This is the fixed half of a battery's wall mounting. Four steel channels carry it, 32 mm wide, at ±81 and ±163 mm from the middle. Their front edges are 35 mm from the wall, and the space behind those edges stays free for cables.

A hanger on the case comes down from above. Heights are from the underside of its flat top, once seated. Its upright stands 58 mm from the wall. Its lip, 324 mm wide, slopes from 47 to 35.5 mm from the wall and ends 14.6 mm down. At ±120 the top has openings 51 mm wide, 46.5 to 52 mm from the wall, for whatever centres the case; it may arrive 12 mm aside. A nose 60 mm wide runs on toward the wall at height 0.

M5 bolts lock the hanger's ends from above, at ±183.5 and 46.5 mm from the wall. Proof load: 2.4 kN down and about 0.3 kN away from the wall. Indoors; 3,000 a year.

The hanger needs an edge to sit on with free space behind it for the lip. So the plate, which lies against the channels, steps 12 mm forward and turns up again as a rail 336 mm long. The pocket behind the rail is 22 mm deep, 7 mm more than the lip needs.

Two tongues rise 26 mm from the rail. They are 50 mm wide at the root and taper at 30° a side to about 27 mm, so a 51 mm opening finds them from 12 mm aside. At each end a tab 23 mm wide is folded forward, level with the rail, and holds a press-in M5 nut.

The material is S355, 2 mm, laser-cut, folded and powder-coated. At the step the load makes 2.4 kN x 12 mm + 0.3 kN x 23 mm = 36 N·m. On 336 x 2²/6 = 224 mm³ that is about 160 MPa. The notches beside the end tabs will see more, so the proof test has to settle them. Below the step, at least 54 mm of plate lies on every channel leg for welding.

The part in OpenSCAD (millimetres):

```openscad
// Wall bracket. Its tapered tongues are the first to meet the hanger, and centre a case that is lowered up to 12 aside.
// The rail's top edge, on which the hanger sits, lies on z = 0; y runs from the case's front face toward the wall, which is at y = 230.

$fn = 96;

eps = 0.01;
DEPTH = 170;
HEAVY = 2;
CLINCH_M5 = [6.4, 8.7, 2];  // clinch nut: hole, body, height
TIP_R = 3;
BRACKET_Y = DEPTH + 25;
RAIL_Y = DEPTH + 11;
HANGER_W = 390;
TONGUES = [-120, 120];
TONGUE_W = 50;
TONGUE_H = 26;
TONGUE_ROOT = 6;
TONGUE_TAPER = 30;
RAIL_W = 336;
RAIL_H = 22;
BRACKET_H = 80;
LOCK_W = 23;
LOCK_REACH = 19;
LOCK_X = (HANGER_W - LOCK_W) / 2;
LOCK_Y = BRACKET_Y - 11.5;

rail = RAIL_Y + HEAVY;
neck = -RAIL_H - 3 * HEAVY;

// The section of a folded sheet: the metal lies to the left of the path, and bends have t as inner radius.
module folded(t, path) {
    last = len(path) - 1;
    steps = $fn / 4;
    ways = [for (i = [0:last - 1]) (path[i + 1] - path[i]) / norm(path[i + 1] - path[i])];
    lefts = [for (w = ways) [-w[1], w[0]]];

    function side(face) = concat(
        [path[0] + lefts[0] * face],
        [for (i = [1:last - 1])
            let (a = ways[i - 1], b = ways[i], n = lefts[i - 1],
                 turn = atan2(cross(a, b), a * b),
                 radius = turn > 0 ? 2 * t : -t,
                 centre = path[i] - a * radius * tan(turn / 2) + n * radius,
                 start = atan2(n[1], n[0]))
            for (k = [0:steps])
                let (angle = start + turn * k / steps)
                centre - [cos(angle), sin(angle)] * (radius - face)],
        [path[last] + lefts[last - 1] * face]
    );

    near = side(0);
    far = side(t);
    polygon(concat(near, [for (i = [len(far) - 1:-1:0]) far[i]]));
}

module sheet(width, path) {
    rotate([90, 0, 90])
        linear_extrude(width, center = true)
            folded(HEAVY, path);
}

// Cutter that rounds a sheet's corner at the origin, with the metal towards +x and +y.
module corner() {
    linear_extrude(HEAVY + 2 * eps)
        difference() {
            translate([-eps, -eps]) square(TIP_R + eps);
            translate([TIP_R, TIP_R]) circle(TIP_R);
        }
}

module wall_plate() {
    difference() {
        sheet(HANGER_W, [[BRACKET_Y, -BRACKET_H], [BRACKET_Y, 0], [BRACKET_Y - LOCK_REACH, 0]]);

        translate([-HANGER_W / 2 + LOCK_W, BRACKET_Y - LOCK_REACH - eps, neck])
            cube([HANGER_W - 2 * LOCK_W, LOCK_REACH + 2 * eps, -neck + eps]);

        for (m = [0, 1]) mirror([m, 0, 0]) {
            // lock tabs
            translate([HANGER_W / 2 - LOCK_W, BRACKET_Y - LOCK_REACH, -HEAVY - eps])
                corner();
            translate([HANGER_W / 2, BRACKET_Y - LOCK_REACH, -HEAVY - eps])
                mirror([1, 0, 0]) corner();
            // foot of the plate
            translate([-HANGER_W / 2, BRACKET_Y + eps, -BRACKET_H])
                rotate([90, 0, 0]) corner();
        }

        for (x = [-LOCK_X, LOCK_X])
            translate([x, LOCK_Y, -HEAVY - eps])
                cylinder(d = CLINCH_M5[0], h = HEAVY + 2 * eps);
    }
}

module tongue() {
    tip = TONGUE_W / 2 - (TONGUE_H - TONGUE_ROOT) * tan(TONGUE_TAPER);
    tip_x = tip - TIP_R * tan(45 - TONGUE_TAPER / 2);
    hull() {
        translate([-TONGUE_W / 2, -eps]) square([TONGUE_W, TONGUE_ROOT + eps]);
        for (x = [-tip_x, tip_x])
            translate([x, TONGUE_H - TIP_R]) circle(TIP_R);
    }
}

union() {
    wall_plate();

    sheet(RAIL_W, [[BRACKET_Y, neck - eps], [BRACKET_Y, -RAIL_H], [rail, -RAIL_H], [rail, 0]]);

    for (x = TONGUES)
        translate([x, rail, 0])
            rotate([90, 0, 0])
                linear_extrude(HEAVY) tongue();
}
```
